Leads enter a cart's end bay through two lined openings in a wall, each 54 mm wide with centres 92 mm apart, and must cross a running roller chain without touching it. Taking the wall's face and the lower inside edge of the liners as datum, the chain runs along the wall 27 to 45 mm away and rises to 5 mm below that edge, while a deck lies 29 mm above it. Two M5 threads in the wall, 90 mm apart and 18 mm below the edge, are free for a support; the leads weigh little but must stay put when the cart brakes, and 300 supports are needed a year.

Only 5 mm separates the leads from the chain, so the support must be thin. I choose 2 mm DC01 sheet, laser cut, folded once and zinc plated. Its underside then clears the chain by 3 mm at the closest point.

The top lies level with the liners' lower edge, so leads run straight out on to it. It is 146 mm wide, the span of both openings, and reaches 110 mm from the wall, which is 65 past the chain.

A 26 mm leg lies against the wall and takes the two M5 screws. Their heads stay between wall and chain. There is no second leg, so the inner end is open for leads to drop away.

Eight 5 mm holes in two rows take cable ties. The row 30 mm from the wall lies over the chain, so its ties must be thin and pulled flat; the other is near the free end.

The model, in CadQuery:

```python
"""Cable bridge. Carries the leads over the aisle chain."""

import cadquery as cq


def pair(x, y):
    return [(-x, y), (x, y)]


CLEAR = {2: 2.4, 3: 3.4, 4: 4.5, 5: 5.5, 6: 6.6, 8: 9, 10: 11}
TIE_HOLE = 5  # takes a cable tie
BRIDGE_W = 146
BRIDGE_L = 110
BRIDGE_LEG = 26
BRIDGE_T = 2
BRIDGE_SCREWS, BRIDGE_TIES = pair(45, -18), [(x, y) for x in (-64, -24, 24, 64) for y in (30, 95)]

t = BRIDGE_T
bridge = (
    cq.Workplane("YZ")
    .moveTo(0, -BRIDGE_LEG)
    .lineTo(0, -2 * t)
    .tangentArcPoint((2 * t, 0), relative=False)
    .lineTo(BRIDGE_L, 0)
    .lineTo(BRIDGE_L, -t)
    .lineTo(2 * t, -t)
    .tangentArcPoint((t, -2 * t), relative=False)
    .lineTo(t, -BRIDGE_LEG)
    .close()
    .extrude(BRIDGE_W / 2, both=True)
)
screws = cq.Workplane("XZ", origin=(0, t, 0)).pushPoints(BRIDGE_SCREWS).circle(CLEAR[5] / 2).extrude(t)
ties = cq.Workplane("XY").pushPoints(BRIDGE_TIES).circle(TIE_HOLE / 2).extrude(-t)

result = bridge.cut(screws).cut(ties)
```
